This shaft carries the rotor of a four-pole alternator at 1,500 rpm. Flexible discs on the engine's flywheel support its front, one bearing its rear. Distances run rearward from the flywheel housing's face, in mm.

- Coupling discs, bored 80.16: -39.6 to -35.1.
- Coupling hub, then fan, both bored 80: up to 80 and 150. They share a key 22 x 14 x 160, centred at 60.
- Pole core, bored 95, about 200 kg wound: 300 to 680. Key 25 x 14 x 280, centred at 490. A 5 mm end plate bored 114 lies on each end.
- Exciter core, bored 75: 800 to 895.
- Rectifier disc, bored 72.2: 925 to 937.
- Bearing 6312, bore 60: 995 to 1,026, with a 60 x 2 circlip behind it.
- Room: from the flywheel's recess at -60 to the bearing cap at 1,039.
- Torque 1,178 N m; air gap 2 mm.
- 300 a year, running in the alternator's cooling air.

Everything on this shaft must run true, so it is turned from C45 between centres, and its four seats are ground on the same centres.

The diameters grow from both ends toward a 110 mm collar in front of the pole core, so both cores slide freely up to their seats. The collar stops the core and passes through the end plate's 114 bore with 2 mm to spare. The seats of 80.08, 95.08 and 75.08 give hub, fan and cores a shrink of 0.08; the bearing's is 60.012. Each has a lead-in, and a relief at its shoulder for the grinding wheel.

Both keyseats are 9 deep. Counting only the 71 mm left under the front one, the torque gives 16 x 1,178,000 / (3.14 x 71³) = 17 MPa. Stiffness matters more. As a plain 86 mm bar over 1,050 mm, the shaft sags 1,960 x 1,050³ / (48 x 210,000 x 2.69 million) = 0.08 mm under the core, little of the 2 mm gap.

CAD program (CadQuery, mm):

```python
"""Rotor shaft."""

import math
import cadquery as cq

DISC_DEPTH = 39.6
CORE_U = 300
CORE_L = 380
ALT_FOOT_U = CORE_U + CORE_L / 2
SHAFT_END_D, CORE_SEAT_D, COLLAR_D, CENTRE_D, SHRINK, LEAD_IN = 80, 95, 110, 10, 0.08, (3, 0.8)  # shrink fits: interference; lead-in, long and deep
SHAFT_WAIST_DS, COLLAR_LS = (92, 86), (25, 15)
END_KEY = dict(u=60, seat=SHAFT_END_D, w=22, length=160, depth=9)
CORE_KEY = dict(u=ALT_FOOT_U, seat=CORE_SEAT_D, w=25, length=280, depth=9)
ALT_FAN_END = 150
EXCITER_U = 800
EXCITER_L = 95
EXCITER_SEAT_D = 75
RECTIFIER_SEAT_D = 72
BEARING_U = 995
BEARING_BORE = 60
BEARING_W = 31
CIRCLIP_D = 57
CIRCLIP_T = 2

CORE_END, EXCITER_END = CORE_U + CORE_L, EXCITER_U + EXCITER_L
BEARING_END = BEARING_U + BEARING_W


def keyway(u, seat, w, length, depth):
    """What is cut from the shaft to seat a parallel key to DIN 6885 A: u is its middle, seat the shaft's diameter there."""
    floor = seat / 2 - depth
    return cq.Workplane("XY", origin=(u, 0, floor)).slot2D(length, w).extrude(seat - floor)


SHAFT_NOSE, SHAFT_TAIL = -DISC_DEPTH - LEAD_IN[0], BEARING_END + 10
SHAFT_SEATS = [(-DISC_DEPTH, ALT_FAN_END, SHAFT_END_D + SHRINK), (CORE_END, CORE_U, CORE_SEAT_D + SHRINK), (EXCITER_END, EXCITER_U, EXCITER_SEAT_D + SHRINK),
               (SHAFT_TAIL - LEAD_IN[0], BEARING_U, BEARING_BORE + 0.012)]


def shaft_profile():
    """From nose to tail; each seat has a lead-in, and a relief at its shoulder."""
    def seat(end, shoulder, d):
        r, i = d / 2, math.copysign(1, shoulder - end)
        return [(end - i * LEAD_IN[0], r - LEAD_IN[1]), (end, r), (shoulder - i * 4, r),
                (shoulder - i * 2.4, r - 0.4), (shoulder - i * 0.4, r - 0.4), (shoulder, r)][::int(i)]

    drive, core, exciter, bearing = (seat(*s) for s in SHAFT_SEATS)
    groove = [(BEARING_END + x, r) for x, r in ((0, bearing[-2][1]), (0, CIRCLIP_D / 2), (CIRCLIP_T + 0.15, CIRCLIP_D / 2), (CIRCLIP_T + 0.15, bearing[-2][1]))]
    (front, rear), (cone, land) = (d / 2 for d in SHAFT_WAIST_DS), COLLAR_LS
    return [*drive, (ALT_FAN_END, front), (CORE_U - land - cone, front), (CORE_U - land, COLLAR_D / 2), (CORE_U, COLLAR_D / 2),
            *core, (CORE_END + 10, rear), (EXCITER_U, rear), *exciter, (EXCITER_END + 5, RECTIFIER_SEAT_D / 2), (BEARING_U, RECTIFIER_SEAT_D / 2),
            *bearing[:-2], *groove, *bearing[-2:]]


def centre_hole(end):
    """DIN 332 A, for grinding and balancing between centres."""
    i = -math.copysign(1, end)
    return [(end, CENTRE_D / 2), (end + i * (CENTRE_D / 2 - 2) * math.sqrt(3), 2), (end + i * CENTRE_D, 2), (end + i * CENTRE_D, 0)]


result = (
    cq.Workplane("XY")
    .polyline([*centre_hole(SHAFT_NOSE)[::-1], *shaft_profile(), *centre_hole(SHAFT_TAIL)])
    .close()
    .revolve(360, (0, 0, 0), (1, 0, 0))
)
for key in (END_KEY, CORE_KEY):
    result = result.cut(keyway(**key))
```
